A three-stage planetary gearbox needs its fixed ring and outer case. Distances run from the rear (motor) face.

- Planets: module 0.6, 20 degrees, shift +0.05; 14 teeth on a 9.6 mm orbit radius, 17 on 8.7 mm. They and their 26.6 mm carriers fill 5.5 to 38.35 mm.
- End pieces: 45 mm across, joint faces 41.5 mm apart, spigots 29.46 mm across, 5 mm long at the rear and 2.5 mm at the front.
- A 0.5 mm snap washer, 29.3 mm across, lies at 5 to 5.5 mm; its three sprung barbs reach 15.08 mm radius.
- Four M4 screws pass through on a 36 mm circle.
- Two 2.5 mm spring pins enter the front face 4 mm, opposite each other on a 37.25 mm circle, 25 degrees anticlockwise from a screw, seen from the front.
- Ring torque 20 N m peak, 10 N m for 1,000 hours, greased.
- The tool leaves 50 mm across. Damp stores. 3,000 a year.

Both orbits give the same ring: 2 x 9.6/0.6 + 14 = 46 teeth. One broach can therefore cut all three stages in a single pass, right through.

The blank is turned from 42CrMo4 tube, toughened beforehand so that nothing distorts the teeth afterwards. Flank stress at 10 N m is estimated at 810 MPa against about 900, still to be tested. The outside is nickel plated.

Teeth run from a 27 mm bore to 29.16 mm roots. The end recesses are 29.5 mm wide, outside the roots, so the broach leaves them clean. They are 5.7 and 2.7 mm deep, 0.2 mm more than the parts they take.

A groove 30.3 mm across and 0.9 mm wide catches the washer's barbs, and a 0.5 mm chamfer at the mouth leads them in. Beside the 4.3 mm screw holes the groove leaves 0.7 mm of wall, and the chamfer 0.6 mm at the very face, the thinnest place. The pin holes are 5 mm deep, with 2.6 mm of wall on each side.

The model, in FreeCAD:

```python
"""Ring housing. Origin on the rear face."""

from math import acos, cos, pi, radians, sin, tan
import FreeCAD as App
import Part
from FreeCAD import Vector

BODY_D = 45
HOUSING_L = 41.5
EDGE, BREAK = 0.5, 0.2  # chamfers at the rear recess's mouth, and on the outer edges and the front recess's mouth
SCREWS, SCREW_PCD = 4, 36
M4_CLEAR = 4.3
RECESS_D = 29.5
FRONT_SPIGOT_L, REAR_SPIGOT_L, SPIGOT_GAP = 2.5, 5, 0.2  # the rear one guides the motor's pinion into mesh
DOWEL_D = 2.5
DOWEL_ANGLE = 25
DOWEL_PCD = (BODY_D + RECESS_D) / 2  # in the middle of the housing's wall
DOWEL_HOLE_L = 5  # in the housing; the pins bottom in the flange
WASHER_T = 0.5
CATCH_D, CATCH_W = 30.3, 0.9  # the groove that the washer's barbs snap into
MODULE, PRESSURE_ANGLE = 0.6, 20
RING_TEETH, RING_BORE = 46, 27
PLANET_SHIFT = 0.05
THINNING = 0.04
FRONT_RECESS_L = FRONT_SPIGOT_L + SPIGOT_GAP
REAR_RECESS_L = REAR_SPIGOT_L + WASHER_T + SPIGOT_GAP


def polar(r, angle, z=0):
    return Vector(r * cos(angle), r * sin(angle), z)


def spline(points):
    curve = Part.BSplineCurve()
    curve.interpolate(points)
    return curve.toShape()


def tip_d(teeth, shift):
    return MODULE * (teeth + 2 + 2 * shift)


def toothed(teeth, shift, thinning, inner_d, outer_d):
    """Involute teeth with round roots, the first on +x."""
    alpha = radians(PRESSURE_ANGLE)
    base_r = MODULE * teeth / 2 * cos(alpha)
    root_r = inner_d / 2
    tip_r = outer_d / 2
    foot_r = max(base_r, root_r)
    half = (pi / 2 + 2 * shift * tan(alpha) - thinning / MODULE) / teeth + tan(alpha) - alpha
    radii = [foot_r + (tip_r - foot_r) * (i / 5) ** 1.5 for i in range(6)]
    flank = [(r, half - tan(acos(base_r / r)) + acos(base_r / r)) for r in radii]
    pitch = 2 * pi / teeth
    edges = []
    for mid in (k * pitch for k in range(teeth)):
        rising = [polar(r, mid - a) for r, a in flank]
        falling = [polar(r, mid + a) for r, a in reversed(flank)]
        next_foot = polar(foot_r, mid + pitch - flank[0][1])
        edges += [
            spline(rising),
            Part.Arc(rising[-1], polar(tip_r, mid), falling[0]).toShape(),
            spline(falling),
            Part.Arc(falling[-1], polar(root_r, mid + pitch / 2), next_foot).toShape(),
        ]
    return Part.Face(Part.Wire(edges))


def ring_teeth():
    return toothed(RING_TEETH, PLANET_SHIFT, -THINNING, RING_BORE, tip_d(RING_TEETH, PLANET_SHIFT) + MODULE / 2)


# half section: radius, height
section = [
    (0, REAR_RECESS_L),
    (CATCH_D / 2, REAR_RECESS_L),
    (CATCH_D / 2, REAR_RECESS_L - CATCH_W),
    (RECESS_D / 2, REAR_RECESS_L - CATCH_W),
    (RECESS_D / 2, EDGE),  # leads the washer's barbs in
    (RECESS_D / 2 + EDGE, 0),
    (BODY_D / 2 - BREAK, 0),
    (BODY_D / 2, BREAK),
    (BODY_D / 2, HOUSING_L - BREAK),
    (BODY_D / 2 - BREAK, HOUSING_L),
    (RECESS_D / 2 + BREAK, HOUSING_L),
    (RECESS_D / 2, HOUSING_L - BREAK),
    (RECESS_D / 2, HOUSING_L - FRONT_RECESS_L),
    (0, HOUSING_L - FRONT_RECESS_L),
]
outline = Part.makePolygon([Vector(r, 0, z) for r, z in section + section[:1]])
housing = Part.Face(outline).revolve(Vector(0, 0, 0), Vector(0, 0, 1), 360)
housing = housing.cut(ring_teeth().extrude(Vector(0, 0, HOUSING_L)))

for k in range(SCREWS):
    position = polar(SCREW_PCD / 2, 2 * pi * k / SCREWS)
    housing = housing.cut(Part.makeCylinder(M4_CLEAR / 2, HOUSING_L, position))

for angle in (DOWEL_ANGLE, DOWEL_ANGLE + 180):
    position = polar(DOWEL_PCD / 2, radians(angle), HOUSING_L - DOWEL_HOLE_L)
    housing = housing.cut(Part.makeCylinder(DOWEL_D / 2, DOWEL_HOLE_L, position))

result = housing
Part.show(result)
```
